Design the left front steering knuckle of a 1,900 kg van. Datum: the wheel's axis in the hub unit's seating face.

- Hub unit: 74 mm spigot, 11 long; four M10 on an 82 mm square.
- Brake caliper, seated in the same plane: two M10, 85 ahead, 52 above and below.
- Three ball studs, taper 1:10, 17 mm at the wide end, each for a 20 mm thick seat. Seat centres:
  - lower: 53 inboard, 71 below, wide end down
  - upper: 78 inboard, 79 above, wide end up
  - tie rod: 118 behind, 86 inboard, 34 above, wide end down
- Room: the wheel's well, 154 mm in radius.
- Hard stop: 1,270 N m at the caliper, 8 kN rearward on the lower ball (centred 35 below its seat's middle), 3.7 kN forward on the upper. Steering at a standstill, the tie rod gives 4.4 kN.

Salt and spray. 1,000 a year.

Three stud seats at different depths hang on one flat hub face. Cut from solid, most of the block would become chips, so the knuckle is investment-cast in steel and machined only where something seats.

It is a 20 mm plate with the 74 mm bore, two ears for the caliper and three lugs that reach inboard. Each lug is 20 mm thick to suit its stud, and wider at its root. Hub face, bore and bolt holes are cut in one set-up, which keeps hub and caliper square to each other; the tapers take two more.

In a stop the lower ball twists its lug with 8 kN x 35 mm = 280 N m, about 55 MPa just before the stud's hole. The tie rod bends the plate 54 mm from its line: 238 N m on 83 x 20 mm, about 43 MPa. Its ball too hangs 35 mm below its seat's middle, and bends its own lug harder: 4.4 kN x 35 mm = 154 N m on 37 x 20 mm, about 68 MPa with the pull. The arm's furthest corner is 145 mm from the axis, 9 mm inside the wheel's well.

The inside corners where the lugs meet the plate's back have a radius of 5 mm. In sharp corners the steel can tear as it cools, and braking and steering can start a crack. The radius clears the nearest bolt head by over 4 mm, and is cut off flush where it reaches the plate's edge.

The model, in build123d:

```python
"""Left knuckle. Its z points outward from the hub unit's seating face, its y up and its x to the rear."""

from build123d import *

M10_HOLE = 11
WHEELBASE = 2100
FRONT_X, REAR_X = -WHEELBASE / 2, WHEELBASE / 2
TYRE_R = 291
HUB_Z = TYRE_R
LOWER_PIVOT = (205, 200)
LOWER_ARM = 320
UPPER_PIVOT = (275, 390)
UPPER_ARM = 225
BALL_DROP = 15  # of a ball off its arm's pivot: down on the lower arm, up on the upper
STUD_NECK = 25
LUG_T = 20
BALL_STUD_D, STUD_TAPER = 17, 1 / 10  # the usual 1:10 taper of ball studs, by its large end
RACK_X = FRONT_X + 160
RACK_Z = 290
RACK_BALL_Y = 238
STEER_ARM_X, STEER_ARM_Y = 118, 492  # 34 degrees at the inner wheel, 26 at the outer
REAR_ARM_Z = 435
TOWER_AHEAD = 60
KNUCKLE_Y = 578
KNUCKLE_T = 20
LUG_ROOT_R = 5  # in the inside corners between the lugs and the plate's back
HUB_SPIGOT = 74
HUB_BOLTS = 82
CALIPER_X = -85
CALIPER_BOLTS = 104
DOWN = (Align.CENTER, Align.CENTER, Align.MAX)
CUT, KEEP = Mode.SUBTRACT, Mode.INTERSECT
FAR = 5000
X, Y, Z = Vector(1, 0, 0), Vector(0, 1, 0), Vector(0, 0, 1)


def at(point, z=Z, x=None):
    """A place with its origin at point and its own z and x along the given ways."""
    z = Vector(z).normalized()
    x = Vector(x) if x is not None else X if abs(z.X) < 0.9 else Z
    return Plane(origin=Vector(point), x_dir=x - z * x.dot(z), z_dir=z).location


def across(v):
    return Vector(v.X, -v.Y, v.Z)


def twin(place):
    """The same place on the other side, for a piece that is symmetric in its own y, or mirrored in it."""
    plane = Plane(place)
    return at(across(plane.origin), across(plane.z_dir), across(plane.x_dir))


def both(*places):
    return [*places, *map(twin, places)]


def grid(a, b, z=0):
    return [Pos(i * a / 2, j * b / 2, z) for i in (-1, 1) for j in (-1, 1)]


def holes(places, d, depth, start=0):
    """Feature: a hole down the z of each place, from start above it."""
    with Locations(*[place * Pos(0, 0, start) for place in places]):
        Cylinder(d / 2, depth + start, align=DOWN, mode=CUT)


def seen_from(place, places):
    return [place.inverse() * other for other in places]


def outline(points, radii=(), plane=Plane.XY):
    """A polygon on plane; radii: one for each corner, 0 where it stays sharp."""
    with BuildSketch(plane) as sketch:
        Polygon(*points, align=None)
        for point, radius in zip(points, radii):
            if radius:
                fillet(sketch.vertices().sort_by_distance(Vector(*point))[0], radius)
    return sketch.sketch


REAR_ARM_X = REAR_X - TOWER_AHEAD - LOWER_ARM
LOWER_AT = both(at((FRONT_X, -LOWER_PIVOT[0], LOWER_PIVOT[1]), Z, -Y))
UPPER_AT = both(at((FRONT_X, -UPPER_PIVOT[0], UPPER_PIVOT[1]), -Z, -Y))
REAR_ARM_AT = at((REAR_ARM_X, 0, REAR_ARM_Z), -Z, X)
ARMS = [*LOWER_AT, *UPPER_AT, REAR_ARM_AT]
BALLS = [arm * Pos(length, 0, -BALL_DROP) for arm, length in zip(ARMS, (LOWER_ARM, LOWER_ARM, UPPER_ARM, UPPER_ARM, LOWER_ARM))]


def taper_seats(places):
    """Feature: a seat for a ball stud through a lug whose middle is at each place; it narrows along the place's z."""
    with Locations(*places):
        Cone(BALL_STUD_D / 2, (BALL_STUD_D - STUD_TAPER * LUG_T) / 2, LUG_T, mode=CUT)


KNUCKLE_AT = both(at((FRONT_X, -KNUCKLE_Y, HUB_Z), -Y, X))
TIE_ROD_ENDS = both(at((FRONT_X + STEER_ARM_X, -STEER_ARM_Y, RACK_Z), Z, (RACK_X - FRONT_X - STEER_ARM_X, STEER_ARM_Y - RACK_BALL_Y, 0)))
HUB_HOLES = grid(HUB_BOLTS, HUB_BOLTS)
CALIPER_HOLES = [Pos(CALIPER_X, side * CALIPER_BOLTS / 2, 0) for side in (-1, 1)]
CALIPER_EARS = [(CALIPER_X - 17, -CALIPER_BOLTS / 2 - 17), (CALIPER_X - 17, 17 - CALIPER_BOLTS / 2), (-72, -28), (-72, 28), (CALIPER_X - 17, CALIPER_BOLTS / 2 - 17), (CALIPER_X - 17, CALIPER_BOLTS / 2 + 17)]
EAR_RADII = (14, 10, 8, 8, 10, 14)
KNUCKLE_LUGS = seen_from(KNUCKLE_AT[0], [ball * Pos(0, 0, STUD_NECK + LUG_T / 2) for ball in (BALLS[0], BALLS[2], TIE_ROD_ENDS[0])])


def on_foot(left, right, end, plane, r=0):
    """A lug's section: two flanks, each given at root and end, rounded into a foot that lies inside the plate."""
    back, foot = -KNUCKLE_T, LUG_ROOT_R + 2
    points = [(left[0] - foot, back + foot), (left[0] - foot, back), (left[0], back), (left[1], end), (right[1], end), (right[0], back), (right[0] + foot, back), (right[0] + foot, back + foot)]
    return outline(points, (0, 0, LUG_ROOT_R, r, r, LUG_ROOT_R), plane)


def cast_lug(lug, root, below, above):
    """A lug with its rounded root; it reaches that far below and above its middle."""
    with BuildPart() as part:
        extrude(on_foot((lug.X - root, lug.X - 18), (lug.X + root, lug.X + 18), lug.Z - 18, Plane.XZ, 15), FAR, both=True)
        extrude(on_foot((lug.Y - below,) * 2, (lug.Y + above,) * 2, -FAR, Plane.YZ), FAR, both=True, mode=KEEP)
    return part.part


def knuckle_casting(stock=0.0):
    """The knuckle as cast: a plate with three lugs, with stock on the hub's face."""
    low, top, arm = [lug.position for lug in KNUCKLE_LUGS]
    half = LUG_T / 2
    with BuildPart() as knuckle:
        shape = [*CALIPER_EARS, (-52, 68), (-32, top.Y + half), (32, top.Y + half), (58, 60), (arm.X + 20, arm.Y + half), (arm.X + 20, arm.Y - half), (64, -24), (58, -58), (32, low.Y - half), (-32, low.Y - half), (-52, -68)]
        with Locations((0, 0, stock)):
            Box(400, 400, KNUCKLE_T + stock, align=DOWN)
        for lug, root, below, above in ((low, 32, 3 * half, half), (top, 32, half, 3 * half), (arm, 20, half, half)):
            add(cast_lug(lug, root, below, above))
        # Plate, lugs and roots are cut to one outline, which leaves the lower and upper lugs 20 thick and flush with the plate's edge.
        extrude(outline(shape, (*EAR_RADII, 20, 0, 0, 20, 0, 0, 20, 16, 0, 0, 20), Plane.XY.offset(stock)), -FAR, mode=KEEP)
        holes([Pos(0, 0, stock)], HUB_SPIGOT - 2 * stock, KNUCKLE_T + stock)
    return knuckle.part


with BuildPart() as knuckle:
    add(knuckle_casting())
    holes(HUB_HOLES + CALIPER_HOLES, M10_HOLE, KNUCKLE_T)
    taper_seats(KNUCKLE_LUGS)

result = knuckle.part
```
